- Insulating cover that holds a contactor's terminals. Datum: centre of inner face, z outwards, mm.
- Can: outside 67 x 28, R2.5; inside 65.78 x 26.78; rim at z 1.3, sealed.
- Power lugs 1.21 x 6.5 at x -9, 2.5, 14, y ±7. Coil lugs 0.76 x 5 at x 20.2, y ±7. Signal tags 2.6 x 0.61 at x -17.5, y ±3.3 and ±9.9.
- Terminals' ears seat at z 0; barbs staked out of their edges bear on the cover at z 3.9 (power), 3.5 (coil) and 3.7 (signal). Epoxy seals the slots.
- M3 studs at x ±27, y ±8.5, rising from metal feet at z -6.4. Nuts: 6.8 diameter, sleeve 4.2 x 1.2; outer faces at z 4.3 seat on the chassis.
- Chassis opening 46 x 26.
- M2 screw tips reach x ±29.5 at y ∓8.5, z -2.
- Metal tabs 23 wide stand between can and spigot at both ends, x ±31.18 to ±32.39, up to z 0.5.
- Slide shoes 4 wide, top z 1.15, sweep x -18.9 to 18.7.
- Hand soldering of 10 mm² wire; 500 V test.
- 20,000 yearly.

Soldering heavy wire heats the lugs well past the softening point of common thermoplastics. Bakelite does not melt, and compression moulding forms every terminal slot along the pull, without inserts.

A 62 x 25.6 mm spigot enters the can and leaves room for sealant; a 2 mm flange covers the rim. The 45 x 25.4 mm deck rises to z 5.5, so it enters the chassis opening by 1.2 mm. Cells sunk into the deck leave ribs between the lugs, lengthening the surface path for the 500 V test.

Four 6.4 mm bosses reach down to the metal feet, so the nuts clamp solid material. They are notched for the screw tips. Wells 1.4 mm deep take the nuts and their locking compound.

Slots are 0.1 mm larger than the terminals. Smaller wells hold compound round the signal tags. A groove 4.4 mm wide and 1.3 mm deep guides the shoes with 0.15 mm above them.

The model, in CadQuery:

```python
"""Base."""

import cadquery as cq

LENGTH = 67
WIDTH = 28
CORNER_R = 2.5  # as the can's
SPIGOT_L, SPIGOT_W, SPIGOT_H, SPIGOT_R = 62, 25.6, 1.5, 1
FLANGE_H, DECK_L, DECK_W, DECK_H, DECK_R = 2, 45, 25.4, 2, 2.5
CELLS = [(-12.4, -2.3), (-1.1, 5), (6.2, 16.3), (17.5, 21.3)]  # left and right side of each
RIB_W, CELL_W, PLINTH_W, PLINTH_H = 1.4, 10.6, 0.6, 0.4
WELL_D, BASE_EDGE_R, CELL_R = 8.4, 0.3, 0.4
WELL_H, BOSS_D, BOSS_H, BOSS_BORE, BOSS_NOTCH = 1.4, 6.4, 6.4, 3.7, 2.6
GROOVE_L, GROOVE_W, GROOVE_H = 41, 4.4, 1.3
TAG_WELL = (3.8, 2, 0.5)  # length, width, corner radius
TAG_WELL_H, SLOT_PLAY = 1.8, 0.1
FACE_H = SPIGOT_H + FLANGE_H
TAG_WELL_Z = FACE_H + DECK_H - TAG_WELL_H
STUD_X = 27
STUD_Y = 8.5
SLEEVE_D, SLEEVE_H, SLEEVE_PLAY = 4.2, 1.2, 0.3  # under a nut, for a full length of thread
STUDS = [(x, y) for x in (-STUD_X, STUD_X) for y in (-STUD_Y, STUD_Y)]
POLE_X, POLE_PITCH, ROW_Y = -9, 11.5, 7
MAIN_T = 1.21
MAIN_W = 6.5
COIL_LUG_X = 20.2
COIL_LUG_T = 0.76
COIL_LUG_W = 5
AUX_X = -17.5
AUX_PITCH = 6.6
AUX_T = 0.61
AUX_W = 2.6
POLES = [POLE_X + i * POLE_PITCH for i in range(3)]
AUX_Y = [(i - 1.5) * AUX_PITCH for i in range(4)]
MAIN_PLACES = [(x, y) for x in POLES for y in (-ROW_Y, ROW_Y)]
COIL_PLACES = [(COIL_LUG_X, y) for y in (-ROW_Y, ROW_Y)]
AUX_PLACES = [(AUX_X, y) for y in AUX_Y]


def rounded_rect(length, width, radius):
    return cq.Sketch().rect(length, width).vertices().fillet(radius)


def level(z):
    return cq.Workplane("XY", origin=(0, 0, z))


spigot = level(0).placeSketch(rounded_rect(SPIGOT_L, SPIGOT_W, SPIGOT_R)).extrude(SPIGOT_H)
flange = (
    level(SPIGOT_H)
    .placeSketch(rounded_rect(LENGTH, WIDTH, CORNER_R))
    .extrude(FLANGE_H)
    .faces(">Z")
    .edges()
    .fillet(BASE_EDGE_R)
)
deck = (
    level(FACE_H)
    .placeSketch(rounded_rect(DECK_L, DECK_W, DECK_R))
    .extrude(DECK_H, taper=1)
    .faces(">Z")
    .edges()
    .fillet(BASE_EDGE_R)
)
base = spigot.union(flange).union(deck)

# A cell for each main and coil lug; the ribs between them lengthen the creepage
for left, right in CELLS:
    x, y = (left + right) / 2, (CELL_W + RIB_W) / 2
    base = base.cut(
        level(FACE_H + DECK_H)
        .pushPoints([(x, -y), (x, y)])
        .placeSketch(rounded_rect(right - left, CELL_W, CELL_R))
        .extrude(-DECK_H, taper=1)
    )
plinth_y = ROW_Y + PLINTH_W / 2
base = base.union(
    level(FACE_H)
    .pushPoints([(x, y) for x in POLES for y in (-plinth_y, plinth_y)])
    .placeSketch(rounded_rect(MAIN_T + 2 * PLINTH_W, MAIN_W + 3 * PLINTH_W, 0.1))
    .extrude(PLINTH_H)
)

# Stud bosses, notched for the can screws' tips; nut wells; the slide shoes' groove
base = (
    base.union(level(0).pushPoints(STUDS).circle(BOSS_D / 2).extrude(-BOSS_H, taper=1))
    .cut(
        level(-BOSS_H)
        .rarray(2 * STUD_X + BOSS_D, 2 * STUD_Y, 2, 2)
        .rect(BOSS_D, BOSS_NOTCH)
        .extrude(BOSS_H, taper=1)
    )
    .cut(level(-BOSS_H).pushPoints(STUDS).circle(BOSS_BORE / 2).extrude(BOSS_H + FACE_H, taper=1))
    .copyWorkplane(level(FACE_H))
    .pushPoints(STUDS)
    .cboreHole(SLEEVE_D + SLEEVE_PLAY, WELL_D, WELL_H, WELL_H + SLEEVE_H + SLEEVE_PLAY)
    .cut(level(0).placeSketch(rounded_rect(GROOVE_L, GROOVE_W, 0.5)).extrude(GROOVE_H))
)

# A slot for each terminal, and wells for the auxiliary tags' compound
for places, across, along in (
    (MAIN_PLACES, MAIN_T, MAIN_W),
    (COIL_PLACES, COIL_LUG_T, COIL_LUG_W),
    (AUX_PLACES, AUX_W, AUX_T),
):
    base = base.cut(
        level(0)
        .pushPoints(places)
        .rect(across + SLOT_PLAY, along + SLOT_PLAY)
        .extrude(FACE_H + DECK_H)
    )
base = base.cut(
    level(TAG_WELL_Z)
    .pushPoints(AUX_PLACES)
    .placeSketch(rounded_rect(*TAG_WELL))
    .extrude(TAG_WELL_H)
)

result = base
```
